On a trainer's 76 mm round post, a fixed 28 mm axle sticks out square to each side and carries a swinging arm. The arm's hub and its round cover, 63 mm across, begin 58 mm from the post's centre and rock through about 35 degrees. The bare axle between post and cover is to be hidden, so that nothing catches there and the arm seems to grow from the post. The piece carries no load, must not turn with the arm or rub on it, and goes on over the axle's free end before the arm does. Living-room use; 8,000 a year.

With no load to carry, this is a thin ABS moulding that is held by its shape. The open end is cut to the post's 76 mm curve, so it sits like a saddle and can't turn. A short inner sleeve, its bore 0.2 to 0.35 mm clear of the axle, centres it. It needs no screw, but with that clearance alone nothing holds it against the post: it can slide out by the 0.7 mm that part it from the arm, and rub there. So the sleeve's bore has three ribs, 1 mm wide, that grip the axle. They rise from 0.25 mm at the post side, where they slip on, to 0.35 mm at the flat end, where they are squeezed by 0.15 mm.

The outside is 61.6 mm across at the flat end, just under the arm's cover. That end stands 57.3 mm from the post's centre and leaves 0.7 mm to the moving parts.

Skirt, end wall and sleeve are all 2 to 3 mm thick, with the space between them cored out from the post side. The mould parts at the flat end, and every wall tapers from there, so the piece draws straight off its core without slides.

The model, in OpenSCAD:

```openscad
// Post spacer. A saddle on the post that covers the axle up to the arm's hub.

$fn = 192;

HUB_END = 162;
UPPER_HUB_L = 104;
UPPER_FROM = HUB_END - UPPER_HUB_L;
POST_D = 76;
THIN = 2.5;

PIVOT_D = 28;
SPACER_END = UPPER_FROM - 0.7;

r = PIVOT_D / 2;

module post() {
    rotate([0, 90, 0])
        cylinder(d = POST_D, h = 100, center = true);
}

// One of three ribs that grip the axle: 0.1 clear of it at the post side, squeezed by 0.15 at the flat end
module rib() {
    rotate([90, 0, 90])
        linear_extrude(1, center = true)
            polygon([
                [r + 0.1, 46],
                [r + 1, 46],
                [r + 1, SPACER_END],
                [r - 0.15, SPACER_END],
            ]);
}

difference() {
    rotate_extrude()
        polygon([
            [r + 0.2, SPACER_END],
            [r + 0.35, 46],
            [r + 2.4, 46],
            [r + 2.6, SPACER_END - THIN],
            [27.8, SPACER_END - THIN],
            [28.2, 18],
            [30.4, 18],
            [30.8, SPACER_END],
        ]);
    post();
}

for (a = [0, 120, 240])
    rotate(a)
        rib();
```
